- Fixed half of folding scissors in a pocket tool. It swings out 180° on a 4.9 mm axle and locks. 200,000 a year; rain and salt.
- Datum: the axle; x along the folded blade, y to the handle's back.
- The thumb lever, 1.5 mm thick, lies on the lower face. It turns on a rivet at (28, 0.2), with a 2.4 mm shoulder and a 1.9 mm tail. It cuts to 19 mm from the rivet, from the -y side.
- Stowed, the lever lies along this blade with its point at (9.5, -5.1), and must stop there.
- A 1 mm spring wire comes up at (6.5, -2.1) and needs an anchor for about 16 N.
- The upper face must stay flush for the next implement.
- Lock slide, folded: underside y 4.6, nose at x 0.2. Open: stop at x 0, y 6.1 to 7.6; wedge on the line (0, 5.4) to (3.5, 4.9).
- Thumb force 50 N, 30 mm from the rivet.

It is a flat blade with a locking tang, so I blank it from 1.5 mm stainless 420, harden it and grind the edge and locking face.

The edge runs on the -y side to a tip 47.8 mm from the axle, just past the lever's reach. It is ground at 55° and lies on the lower face, where the lever passes. From x 33 on, the blade is bent 0.3° toward the lever, which sets the free tip 0.08 mm down. Without this bend nothing would press the two edges together toward the tip, and thin cloth would fold between them. The program draws the blade free, with this bend, and the ground edge follows it.

The rivet hole is 2.0 mm, smaller than the 2.4 mm shoulder. The shoulder therefore seats on the blade, and setting the tail can't clamp the lever. A 90° countersink, 3.4 mm across, keeps the set tail flush above.

The spring's wire hooks into a 1.8 mm hole near the axle. To stop the stowed lever, a round peg is half sheared out of the sheet, 2 mm across and 0.8 mm high. It needs no extra piece and leaves only a recess in the upper face.

The tang has a flat and a step for the slide when folded, an 8° face for the wedge, and a shoulder for the stop.

CAD program (FreeCAD, mm):

```python
"""Scissor blade."""

import FreeCAD as App
import Part
from FreeCAD import Vector
from math import radians, sin, tan

BORE = 5
FLAT_Y = 4.5
SLIDE_Y = 4.6
SLIDE_NOSE = 3.1
WEDGE_L = 3.3
WEDGE_ANGLE = 8
WEDGE_RISE = tan(radians(WEDGE_ANGLE))
LOCK_WEDGED = 1
LOCK_TRAVEL = 2.9
SCISSOR_T = 1.5
STEP_X, LOCK_X = SLIDE_NOSE - LOCK_TRAVEL, 3.5
LOCK_Y = SLIDE_Y + (SLIDE_NOSE - LOCK_WEDGED + WEDGE_L - LOCK_X) * WEDGE_RISE
LOCK_FACE = [(-LOCK_X, -LOCK_Y, 0.4), (0, -LOCK_Y - LOCK_X * WEDGE_RISE, 0.2)]

# Closing step, round, locking face and stop shoulder
TANG = [
    (STEP_X, FLAT_Y, 0.4), (STEP_X, 6, 0.15), (-6, 6, 6), (-6, -2.3, 5.5),
    *LOCK_FACE,
    (0, -7.5, 0.4), (2.4, -7.5, 0.6), (4.2, -5, 1),
]
SCISSOR_PIVOT = (28, 0.2)
SCISSOR_HOLE = 2
SCISSOR_SINK = 3.4
CAMBER_X, CAMBER = 33, 0.3  # from here the blade is bent so many degrees toward the lever
HOOK, HOOK_HOLE = (6.4, -1.7), 1.8  # for the spring's short leg
PEG, PEG_D, PEG_H = (9.8, -2.9), 2, 0.8  # stops the stowed lever; a round half shear
SCISSOR_EDGE = [(31.5, -0.6, 0.6), (48.6, 2.3, 0.3)]
SCISSOR = TANG + [(7, -4.4, 0.6), (8.3, -6.8, 1), (26, -6.6, 8), *SCISSOR_EDGE, (39, 6.1, 25), (28, 6.3, 8), (19, FLAT_Y, 5)]
SCISSOR_BEVEL = ((32, -0.5), (50, 2.55)), -0.05, 55


def outline(corners):
    """A closed line through the corners, each rounded to its radius."""
    arcs = []
    for i, (x, y, radius) in enumerate(corners):
        corner = Vector(x, y, 0)
        back = (Vector(*corners[i - 1][:2], 0) - corner).normalize()
        ahead = (Vector(*corners[(i + 1) % len(corners)][:2], 0) - corner).normalize()
        half = back.getAngle(ahead) / 2
        reach = radius / tan(half)
        start = corner + back * reach
        middle = corner + (back + ahead).normalize() * (radius / sin(half) - radius)
        end = corner + ahead * reach
        arcs.append((start, middle, end))
    edges = []
    for i, (start, middle, end) in enumerate(arcs):
        edges.append(Part.makeLine(arcs[i - 1][2], start))
        edges.append(Part.Arc(start, middle, end).toShape())
    return Part.Wire(edges)


def bent_sheet(thick):
    """The sheet, bent down toward the lever from CAMBER_X on."""
    end = CAMBER_X + 20
    drop = 20 * tan(radians(CAMBER))
    side = [(-10, 0), (CAMBER_X, 0), (end, -drop), (end, thick - drop), (CAMBER_X, thick), (-10, thick)]
    points = [Vector(x, -10, z) for x, z in side]
    return Part.Face(Part.makePolygon(points + points[:1])).extrude(Vector(0, 20, 0))


def bevel(edge, z, angle, thick):
    """The cutter for a bevel: the metal left of the edge rises from z at the angle."""
    (x0, y0), (x1, y1) = edge
    dx, dy = x1 - x0, y1 - y0
    slope = tan(radians(angle))
    rise = thick - z + 0.1
    across = Vector(-dy, dx, 0).normalize()
    section = [(-0.3, -0.3 * slope), (rise / slope, rise), (-0.3, rise)]
    points = [Vector(x0, y0, z + h) + across * a for a, h in section]
    return Part.Face(Part.makePolygon(points + points[:1])).extrude(Vector(dx, dy, 0))


blade = Part.Face(outline(SCISSOR)).extrude(Vector(0, 0, 2 * SCISSOR_T))
blade.translate(Vector(0, 0, -SCISSOR_T / 2))
blade = blade.common(bent_sheet(SCISSOR_T))
blade = blade.cut(Part.makeCylinder(BORE / 2, SCISSOR_T))
cutter = bevel(*SCISSOR_BEVEL, SCISSOR_T)
cutter.rotate(Vector(CAMBER_X, 0, 0), Vector(0, 1, 0), CAMBER)  # along the bent part
blade = blade.cut(cutter)

sink_depth = (SCISSOR_SINK - SCISSOR_HOLE) / 2
blade = blade.cut(Part.makeCylinder(SCISSOR_HOLE / 2, SCISSOR_T, Vector(*SCISSOR_PIVOT, 0)))
blade = blade.cut(
    Part.makeCone(SCISSOR_HOLE / 2, SCISSOR_SINK / 2, sink_depth, Vector(*SCISSOR_PIVOT, SCISSOR_T - sink_depth))
)
blade = blade.cut(Part.makeCylinder(HOOK_HOLE / 2, SCISSOR_T, Vector(*HOOK, 0)))

peg = Part.makeCylinder(PEG_D / 2, PEG_H, Vector(*PEG, -PEG_H))
dent = Part.makeCylinder(PEG_D / 2, PEG_H, Vector(*PEG, SCISSOR_T - PEG_H))
result = blade.fuse(peg).cut(dent).removeSplitter()
Part.show(result)
```
